Drone batteries are pushed in by hand from both ends of a flat tray, side by side. Something between the left and right packs must lead them straight, so that their plugs meet.

- Datum: the tray's top, at its centre.
- The packs' inner sides stand 6 mm apart. Their undersides are 2 mm above the tray and have 3 mm chamfers.
- The tray is 1.9 mm sheet, flat for 378 mm along the packs. It has four slots, 24.25 × 5.25 mm, at 60 and 160 mm to each side of the centre.
- A tank lies 3.5 mm below the tray's underside and must not be touched.
- A bulkhead crosses the middle. It has a notch 5.25 mm wide and 14 mm high, and can hold the guide down.
- The packs are changed several times a day, with gritty hands. Their cases must not wear.
- 120 are needed a year.

Packs rub along this piece every day, so it is acetal, which slides well dry and is softer on the cases than metal. It is a flat shape, laser-cut from 5 mm sheet. That leaves 0.5 mm to the pack on each side, enough for grit and close enough to steer.

The rail is 372 mm long, so it stays on the tray's flat. It is 14 mm high, and below its bevelled edges it overlaps the packs' flat sides by 7.5 mm. Its upper corners are rounded to 10 mm, but only as seen from the side. Seen from above, plain ends would be square, and their sharp edges would scrape the case of a pack that comes in crooked. So both side edges of each end have a 1.5 mm bevel, which runs on over the rounding and along the top. A 45° router bit cuts it after the laser, in one pass on each side, and leaves the ends and the top 2 mm wide.

Four 24 mm tabs stand in the tray's slots and take the side push. They reach 3.5 mm down: through the 1.9 mm sheet and 1.6 mm beyond, which leaves 1.9 mm to the tank. The bulkhead's notch closes over the rail, so it needs no screws.

CAD program (OpenSCAD, mm):

```openscad
// Pack guide. It stands on its tabs in the tray, and the bulkhead holds it down; y is up from the tray's top, and z = 0 is one side face, 2.5 mm from the tray's centre.

$fn = 96;

TAB_W = 24;

// a rail between the left and right packs
GUIDE_L = 372;
GUIDE_H = 14;
GUIDE_T = 5;
GUIDE_TABS = [-160, -60, 60, 160];
GUIDE_TAB_H = 3.5;
GUIDE_BEVEL = 1.5;  // up the ends and along the top, so that no sharp edge scrapes a crooked pack
GUIDE_R = GUIDE_H - 4;  // top corners

// The rail's side view, with its ends and top drawn in by inset
module outline(inset = 0) {
    r = GUIDE_R - inset;
    x = GUIDE_L / 2 - GUIDE_R;
    y = GUIDE_H - GUIDE_R;
    step = 360 / $fn;
    polygon([
        [-x - r, 0],
        [x + r, 0],
        for (a = [0 : step : 90]) [x + r * cos(a), y + r * sin(a)],
        for (a = [90 : step : 180]) [-x + r * cos(a), y + r * sin(a)]
    ]);
}

module rail() {
    hull() {
        linear_extrude(GUIDE_T)
            outline(GUIDE_BEVEL);
        translate([0, 0, GUIDE_BEVEL])
            linear_extrude(GUIDE_T - 2 * GUIDE_BEVEL)
                outline();
    }
}

union() {
    rail();
    for (x = GUIDE_TABS)
        translate([x - TAB_W / 2, -GUIDE_TAB_H, 0])
            cube([TAB_W, 2 * GUIDE_TAB_H, GUIDE_T]);
}
```
